Above the computer on a teaching rover goes an upper platform for a small lidar. Students should still see the computer and its wiring.

Datum: robot centre, x across, y rearward.

- Supports: four posts, 8 mm across, with M4 threads at (±103, -75) and (±103, 106).
- Lidar: 50 g, centred at (11, 26), held from below by four M2.5 screws on a 48 mm circle, on the x and y axes. Its two leads, 3.5 mm thick and with USB plugs, go down to the computer at about (61, -22) and (-39, -22).
- The screen and antennas in front leave y > -88 free.
- Hands will lean on it lightly: 20 N in the middle.
- Indoor use and dry paths, with temperature changes of 30 °C.
- 150 a year.

Seeing through it decides the material: acrylic, 4 mm thick and laser-cut, which also leaves clean edges. The sheet is 264 x 212 mm with corners clipped by 10 mm, and its front edge stops 2 mm short of the room's limit.

As a beam over the 206 mm between posts, 20 N bends it by about 1.1 mm. Since it rests on four points, it also sags over the 181 mm from front to rear posts, by about 0.4 mm. That makes some 1.5 mm, which the lidar never sees in use.

Acrylic grows more than the aluminium body below, by some 0.4 mm across the posts' diagonal over 30 °C. It also cracks from tight holes. The post holes are therefore 5 mm for M4 screws, and the lidar's are 3.6 mm for M2.5. An M2.5 socket head is only 4.5 mm across, though, and would press on a rim of 0.45 mm, which can crack too. Each lidar screw gets a washer under its head, 6 mm across and 0.5 mm thick, which makes that rim 1.2 mm. Through washer and sheet, a screw 8 mm long still reaches 3.5 mm into the lidar.

Two 20 mm holes pass the lidar's leads with their plugs on: a USB-A plug is 12 mm wide at its metal shell, and about 16 x 8 mm at its grip, which is 18 mm from corner to corner. Holes of 10 mm would pass only the bare leads. Twelve more holes of 7 mm are spread over the sheet.

The model, in FreeCAD:

```python
"""Clear deck."""

import math

import FreeCAD as App
import Part
from FreeCAD import Vector

SIDES = (1, -1)


def sin(degrees):
    return math.sin(math.radians(degrees))


def cos(degrees):
    return math.cos(math.radians(degrees))


def both(*points):
    """The points and their mirror images in x."""
    return [(side * x, y) for x, y in points for side in SIDES]


def circle(diameter, count, start=0):
    return [(diameter / 2 * cos(start + 360 * k / count), diameter / 2 * sin(start + 360 * k / count)) for k in range(count)]


def symmetric(*half):
    """A whole outline from its +x half, given anticlockwise."""
    return [*half, *((-x, y) for x, y in reversed(half))]


CLEAR_T = 4
CLEAR_X = 132
CLEAR_Y = (-86, 126)
CLEAR_CLIP = 10
TALL_POSTS = both((103, -75), (103, 106))
CLEAR_HOLES, CLEAR_HOLE_D = both((120, -60), (120, -40), (120, 55), (120, 100), (45, 92), (15, 115)), 7
LIDAR_AT = (11, 26)
LIDAR_LUGS = circle(48, 4)  # each screw has a 6 mm washer under its head
LIDAR_LEAD_HOLES, LIDAR_LEAD_HOLE_D = [(LIDAR_AT[0] + x, y) for x, y in both((50, -22))], 20  # they pass a USB-A plug


def spread(centres, pattern):
    return [(cx + x, cy + y) for cx, cy in centres for x, y in pattern]


def clear_sheet():
    y0, y1 = CLEAR_Y
    outline = symmetric((CLEAR_X - CLEAR_CLIP, y0), (CLEAR_X, y0 + CLEAR_CLIP), (CLEAR_X, y1 - CLEAR_CLIP), (CLEAR_X - CLEAR_CLIP, y1))
    points = [Vector(x, y, 0) for x, y in outline]
    sheet = Part.Face(Part.makePolygon(points + points[:1])).extrude(Vector(0, 0, CLEAR_T))
    holes = [(5, TALL_POSTS), (CLEAR_HOLE_D, CLEAR_HOLES), (LIDAR_LEAD_HOLE_D, LIDAR_LEAD_HOLES), (3.6, spread([LIDAR_AT], LIDAR_LUGS))]
    return sheet.cut([Part.makeCylinder(diameter / 2, CLEAR_T + 2, Vector(x, y, -1))
                      for diameter, places in holes for x, y in places])


result = clear_sheet()
Part.show(result)
```
